Half of a small gearmotor's case, on the wheel's side of the seam; 8,000 a year, used indoors. The datum is the output shaft's axis in the seam, x toward the motor, z toward the wheel. The 5.4 mm shaft needs a bearing and a thrust face at z 8.3; it carries 11 N from the wheel, and 31 N more from the gears in a jam. A fixed 2 mm pin at x 12 ends at z 9.8. Gears sweep 9.9 mm round the shaft and 9.5 mm round the pin. The motor, 20.1 mm across and 15.1 mm over its flats, starts at x 26.8 with a 6.1 mm boss. M3 bolts pass at x 20.5, y ±8.75. A frame plate lies at z 9.5, open 4.8 mm wide at x 12 and 4.3 x 6.6 mm round x 33.25. The other half takes two 2 x 14 screws at x 23.8, y ±5.8, and a stretched strap must hold the motor in.

Two gear axes, a motor seat and a bearing in one thin half case call for a moulding, and I use ABS with 1 mm walls and 1° of draft.

The pin ends past the plate's face, so the floor alone can't hold it. A 4 mm pip stands 1.8 mm out into the plate's hole and makes the blind seat 2.1 mm deep. The shaft runs in a 5.5 mm bore, 1.2 mm long. In a jam its pressure is 42 / (5.4 x 1.2), about 6.5 MPa.

A neck with 0.9 mm walls follows the motor's flats, which stops it turning, and a bore round its boss centres it. The neck ends at x 38. On it a hook, ramped toward the motor and square toward the gears, catches the strap; its top sinks into the plate's window.

Two 1.4 mm pegs align the halves. The screw heads sink 1.8 mm, and a cored hole beside each screw thins the corner.

The part in CadQuery (millimetres):

```python
"""Outer shell. The half toward the wheel: pip, pegs and the heads of the two screws."""

from math import radians, tan
import cadquery as cq

BOTH = (-1, 1)
DRAFT, PIN_DRAFT = 1, 0.6
BOX_T, BOX_W, BOX_NOSE, BOX_END, BOX_CORNER = 19, 22.5, 11.3, 26.8, 4
BOX_WALL, BOX_FLOOR = 1, 1
NECK_END, NECK_WALL = 38, 0.9
LUG_W, LUG_T, LUG_END, LUG_X, LUG_HOLE = 5, 3, 16.6, 14, 2.6
BOLT_X = 20.5
BOLT_PITCH = 17.5
BOLT_HOLE = 3.15
CASE_SCREW_X = 23.8
CASE_SCREW_Y = 5.8
CASE_SCREW_D = 2
CASE_HEAD_D = 3.8
CASE_HEAD_SINK = 1.8
CORING_X, CORING_Y, CORING_D = 24.4, 9, 1.6  # thins the corner beside each screw
PEG_XY, PEG_D, PEG_H = 8.3, 1.4, 2
PIP_D, PIP_H = 4, 1.8
HOOK_X, HOOK_L, HOOK_W, HOOK_H = 31.5, 3.5, 5, 1.6
SHAFT_D = 5.4
COLLAR_D = 7
PIN_D = 2
PIN_L = 18
PIN_ROOM = 0.6
SLIP = 0.04
RUN = 0.1
SLOW_TEETH = (0.75, 25, 0.25, 0.92)
THIRD_PINION_Z = 8
OUTPUT_Z = 24
CENTRES = SLOW_TEETH[0] * (OUTPUT_Z + THIRD_PINION_Z) / 2
THRUST_AT = 8.3  # the faces in the shells that the gears end against
FIXED_PIN_AT = -8.2
MOTOR_D, MOTOR_FLATS, CAN_L, MOTOR_CAP = 20.1, 15.1, 20, 5
MOTOR_BOSS_D = 6.1
MOTOR_L = CAN_L + MOTOR_CAP
SEAT = (MOTOR_D + 0.2, MOTOR_FLATS + 0.1)  # the motor's room in the neck
NECK_TOP = SEAT[1] / 2 + NECK_WALL


def flatted(diameter, flats):
    """A circle with two flats, which face y."""
    return cq.Sketch().circle(diameter / 2).rect(diameter + 1, flats, mode="i")


def rounded_square(size, radius):
    return cq.Sketch().rect(size, size).vertices().fillet(radius).reset()


def drafted_block(x, length):
    """A block from x onward, wider than the box, with drafted ends."""
    return (
        cq.Workplane(origin=(x, 0, 0))
        .rect(length, 2 * BOX_W, centered=(False, True))
        .extrude(BOX_T, taper=DRAFT)
    )


def cored_hole(diameter, depth):
    """The room of a core pin that rises from z = 0, and tapers to this diameter at its end."""
    return cq.Solid.makeCone(diameter / 2 + depth * tan(radians(PIN_DRAFT)), diameter / 2, depth)


BOLT_SPOTS = [(BOLT_X, side * BOLT_PITCH / 2) for side in BOTH]
CASE_SCREW_SPOTS = [(CASE_SCREW_X, side * CASE_SCREW_Y) for side in BOTH]
CORING_SPOTS = [(CORING_X, side * CORING_Y) for side in BOTH]
PEG_SPOTS = [(-PEG_XY, side * PEG_XY) for side in BOTH]


def shell():
    """What both halves of the gearbox share. The seam lies on z = 0."""
    depth, bolt_hole = BOX_T / 2 - BOX_FLOOR, cored_hole(BOLT_HOLE, BOX_T / 2)
    neck = (
        cq.Workplane("YZ", origin=(BOX_END - 0.6, 0, 0))
        .placeSketch(flatted(SEAT[0] + 2 * NECK_WALL, 2 * NECK_TOP))
        .extrude(NECK_END)
        .intersect(drafted_block(0, NECK_END))
    )
    seat = (
        cq.Workplane("YZ")
        .placeSketch(flatted(*SEAT))
        .extrude(NECK_END + 1)
        .intersect(drafted_block(BOX_END - 0.1, MOTOR_L))
    )

    # room for the gears, round the bosses of pegs, bolts and screws
    room_l = BOX_NOSE + BOX_END - 2 * BOX_WALL - 0.2
    room_plan = (
        cq.Sketch()
        .push([(BOX_WALL - BOX_NOSE + room_l / 2, 0)])
        .rect(room_l, BOX_W - 2 * BOX_WALL)
        .reset()
        .push([(-BOX_NOSE, side * BOX_NOSE) for side in BOTH])
        .face(rounded_square(2 * (BOX_NOSE - PEG_XY + 1.5), 1.5), mode="s")
        .reset()
    )
    for spots, boss in [(BOLT_SPOTS, 2.45), (CASE_SCREW_SPOTS, 2.65)]:
        shift = BOX_W / 2 - boss
        room_plan = (
            room_plan.push([(x + shift, y + (shift if y > 0 else -shift)) for x, y in spots])
            .face(rounded_square(BOX_W, boss), mode="s")
            .reset()
        )
    room = (
        cq.Workplane()
        .placeSketch(room_plan)
        .extrude(depth, taper=DRAFT)
        .faces(">Z")
        .edges()
        .fillet(0.3)
    )

    plan = (
        cq.Sketch()
        .push([((BOX_END - BOX_NOSE) / 2, 0)])
        .rect(BOX_NOSE + BOX_END, BOX_W)
        .reset()
        .vertices("<X")
        .fillet(BOX_CORNER)
        .reset()
    )
    half = (
        cq.Workplane()
        .placeSketch(plan)
        .extrude(BOX_T / 2, taper=DRAFT)
        .faces(">Z")
        .edges()
        .fillet(0.5)
        .union(neck)
    )
    # nose lug
    lug = (
        cq.Workplane(origin=(-LUG_END, 0, 0))
        .rect(LUG_END - BOX_NOSE + 0.6, LUG_W, centered=(False, True))
        .extrude(LUG_T / 2)
        .edges("|Z and <X")
        .fillet(1)
        .cut(cq.Workplane(origin=(-LUG_X, 0, 0)).circle(LUG_HOLE / 2).extrude(LUG_T))
    )
    # hook for the strap: a ramp toward the motor, a square catch toward the gears
    hook = (
        cq.Workplane("XZ")
        .polyline([
            (HOOK_X, NECK_TOP),
            (HOOK_X + HOOK_L, NECK_TOP),
            (HOOK_X + 1, NECK_TOP + HOOK_H),
            (HOOK_X, NECK_TOP + HOOK_H),
        ])
        .close()
        .extrude(HOOK_W / 2, both=True)
    )
    half = half.union(lug).union(hook).cut(room).cut(seat)
    # centres the motor
    half = half.cut(
        cq.Workplane("YZ", origin=(BOX_END - 1, 0, 0))
        .circle((MOTOR_BOSS_D + 0.1) / 2)
        .extrude(1.5, both=True)
    )
    # bearing of the output shaft, and the bolt holes
    return (
        half.union(
            cq.Workplane(origin=(0, 0, THRUST_AT))
            .circle(COLLAR_D / 2 + 0.5)
            .extrude(depth - THRUST_AT)
        )
        .cut(cq.Workplane().circle((SHAFT_D + RUN) / 2).extrude(BOX_T))
        .cut(cq.Workplane().pushPoints(BOLT_SPOTS).eachpoint(bolt_hole))
    )


def pin_seat(depth, play):
    """A blind seat with a lead-in. The fixed pin is pressed into the inner shell's, and the outer shell's slips over it."""
    radius = (PIN_D + play) / 2
    return (
        cq.Workplane()
        .circle(radius)
        .extrude(depth)
        .union(cq.Workplane(obj=cq.Solid.makeCone(radius + 0.3, radius, 0.3)))
    )


seat = pin_seat(FIXED_PIN_AT + PIN_L + PIN_ROOM - THRUST_AT, SLIP)
screw_hole, coring = cored_hole(CASE_SCREW_D + 0.2, BOX_T / 2), cored_hole(CORING_D, BOX_T / 2 - CASE_HEAD_SINK - 0.5)
pip = (
    cq.Workplane(origin=(CENTRES, 0, THRUST_AT))
    .circle(PIP_D / 2)
    .extrude(BOX_T / 2 + PIP_H - THRUST_AT)
)
pegs = cq.Workplane().pushPoints(PEG_SPOTS).circle(PEG_D / 2).extrude(-PEG_H)
heads = (
    cq.Workplane(origin=(0, 0, BOX_T / 2))
    .pushPoints(CASE_SCREW_SPOTS)
    .circle(CASE_HEAD_D / 2 + 0.15)
    .extrude(-CASE_HEAD_SINK)
)

result = (
    shell()
    .union(pip)
    .edges(">Z")
    .chamfer(0.3)
    .cut(seat.translate((CENTRES, 0, THRUST_AT)))
    .union(pegs)
    .edges("<Z")
    .chamfer(0.3)
    .cut(heads)
    .cut(cq.Workplane().pushPoints(CASE_SCREW_SPOTS).eachpoint(screw_hole))
    .cut(cq.Workplane().pushPoints(CORING_SPOTS).eachpoint(coring))
)
```
